This piece holds the small front roller of a robot vacuum and lets it swivel. Measure from the swivel axis and the floor, in mm. The roller is a ball 26 in diameter, its ends cut flat to make it 20 wide; its 3 mm steel axle is 28 long and lies 13 up and 7 to one side of the swivel axis. A 4 mm steel stem on the swivel axis must turn with your piece. The stem's head, 6.4 across and 1.2 high, needs a seat at z = 27, facing down, and the stem goes on up through the robot's floor.

The robot's well has a flat roof at z = 35, which takes the thrust. Its bore is 47 at z = 10 and 46 at the roof. Keep 5 clear of the floor.

Set down on its nose, the robot puts 31 N on the roller. Hair collects here, so the user must pull roller and axle out downward by hand, and push them back, for years. Volume: 100,000 a year.

Acetal suits both jobs: it slides on the well's roof without grease and it springs. The cup is moulded in one piece, with the axle's slots open at the bottom.

Each slot narrows to 2.55 mm below the 3 mm axle. One side of it is a finger 1.5 mm thick, freed by slits and rooted 5.8 mm above the lip. It gives 0.45 mm, a strain of 3 × 1.5 × 0.45 / (2 × 5.8²) = 3 %, which acetal can take in short snaps. The fingers are on the side that the trailing roller doesn't press, so driving loads go into the solid flank. The lips are undercuts in the mould. It must draw the pocket's core and the blades behind the fingers first, so that the fingers can bend when the cup is stripped off the cores of the slots.

At axle height the pocket leaves about 0.7 mm round the roller. At the roller's ends its draft narrows the gap from 0.4 to 0.1 mm. Outside, a skirt widens from the roller to a 45 mm rim, leaving about 0.8 mm to the well so that little hair gets in.

A central boss, 8.5 mm across, ends 0.1 mm below the roof and takes the thrust. Its 3.94 mm bore grips the stem.

The part in CadQuery (millimetres):

```python
"""Caster cup. A round cup about its stem, drawn down into a fairing round the roller."""

import math
import cadquery as cq

DRAFT = 1.0
FINE = 0.5
CASTER_WELL_R = 23.5
CASTER_ROOF = 35
CASTER_TRAIL = 7
CASTER_R = 13
CASTER_W = 20
CASTER_AXLE_D, CASTER_AXLE_L, CASTER_THROAT = 3, 28, 2.55
FINGER_T, FINGER_W, FINGER_ROOT, FINGER_SLIT = 1.5, 1.7, 18, 1.1  # the sprung lips that hold the caster's axle


def block(x0, x1, y0, y1, z0, z1):
    """A block, true at z0 and reaching to z1; its sides lean in by the fine draft on the way up."""
    spread = 2 * max(z0 - z1, 0) * math.tan(math.radians(FINE))
    return (
        cq.Workplane("XY", origin=((x0 + x1) / 2, (y0 + y1) / 2, min(z0, z1)))
        .rect(x1 - x0 + spread, y1 - y0 + spread)
        .extrude(abs(z1 - z0), taper=FINE)
    )


CASTER_TOP = 2 * CASTER_R + 1


def caster_axle_slot():
    """Open from below: the roller is pulled out with its axle, to clear it of hair."""
    x, r, throat, half = -CASTER_TRAIL, CASTER_AXLE_D / 2, CASTER_THROAT / 2, CASTER_AXLE_L / 2 + 0.2
    z = CASTER_R - math.sqrt(r * r - throat * throat)
    keyhole = (
        cq.Workplane("XZ")
        .moveTo(x + 2, 5)
        .lineTo(x + 1.8, 9)
        .lineTo(x + throat, z - 0.5)
        .lineTo(x + throat, z)
        .threePointArc((x, CASTER_R + r), (x - throat, z))
        .lineTo(x - throat, z - 0.5)
        .lineTo(x - 1.8, 9)
        .lineTo(x - 2, 5)
        .close()
        .extrude(20, both=True)
    )
    # slits free a finger in each cheek, on the side that the trailing roller doesn't press
    face, back = x + r, x + r + FINGER_T
    return (
        keyhole
        .union(block(face - FINGER_SLIT, face, -20, 20, CASTER_R, FINGER_ROOT))
        .union(block(back, back + FINGER_SLIT, -20, 20, FINGER_ROOT, 5))
        .union(block(x + 1, back + 1, CASTER_W / 2 + FINGER_W, 20, FINGER_ROOT, 5).mirror("XZ", union=True))
        .intersect(block(x - 5, x + 5, -half, half, FINGER_ROOT, 4))
    )


x, rim, top = -CASTER_TRAIL, CASTER_WELL_R - 1, CASTER_TOP + 2


def pocket(z0, z1, by=0):
    """The roller's room, grown by a wall: a round with two flat cheeks, drafted from z0 up to z1."""
    plane = cq.Workplane("XY", origin=(x, 0, z0))
    cheeks = plane.rect(60, CASTER_W + 0.8 + 2 * by).extrude(z1 - z0, taper=DRAFT)
    return plane.circle(CASTER_R + 0.8 + by).extrude(z1 - z0, taper=DRAFT).intersect(cheeks)


cup = (
    cq.Workplane("XY", origin=(0, 0, 7))
    .moveTo(x, 0)
    .circle(CASTER_R + 2.4)
    .workplane(offset=13)
    .moveTo(0, 0)
    .circle(rim)
    .loft()
)
collar = cq.Workplane("XY", origin=(0, 0, 20)).circle(rim).extrude(4, taper=2)
hollow = (
    cq.Workplane("XY", origin=(0, 0, 9))
    .moveTo(x + 0.9, 0)
    .circle(CASTER_R + 1.2)
    .workplane(offset=16)
    .moveTo(0.6, 0)
    .circle(rim - 2.4)
    .loft()
)
stem = cq.Workplane("XY", origin=(0, 0, top - 1)).circle(8.5 / 2).extrude(CASTER_ROOF - 0.1 - (top - 1), taper=DRAFT)
bore = cq.Workplane("XY", origin=(0, 0, 20)).circle(3.94 / 2).extrude(20)
cheeks = (
    cq.Workplane("YZ", origin=(x, 0, 0))
    .polyline([(10, 8.5), (15, 8.5), (17.6, 17), (10, 17)])
    .close()
    .extrude(4, both=True)
    .intersect(block(x - 3, x + 3, 0, 30, 8, 18))
    .mirror("XZ", union=True)
)

result = (
    cup.union(collar)
    .cut(hollow)
    .union(pocket(8, top, 1.6))
    .union(stem)
    .union(cheeks)
    .cut(pocket(5, CASTER_TOP))
    .cut(bore)
    .cut(caster_axle_slot())
)
```
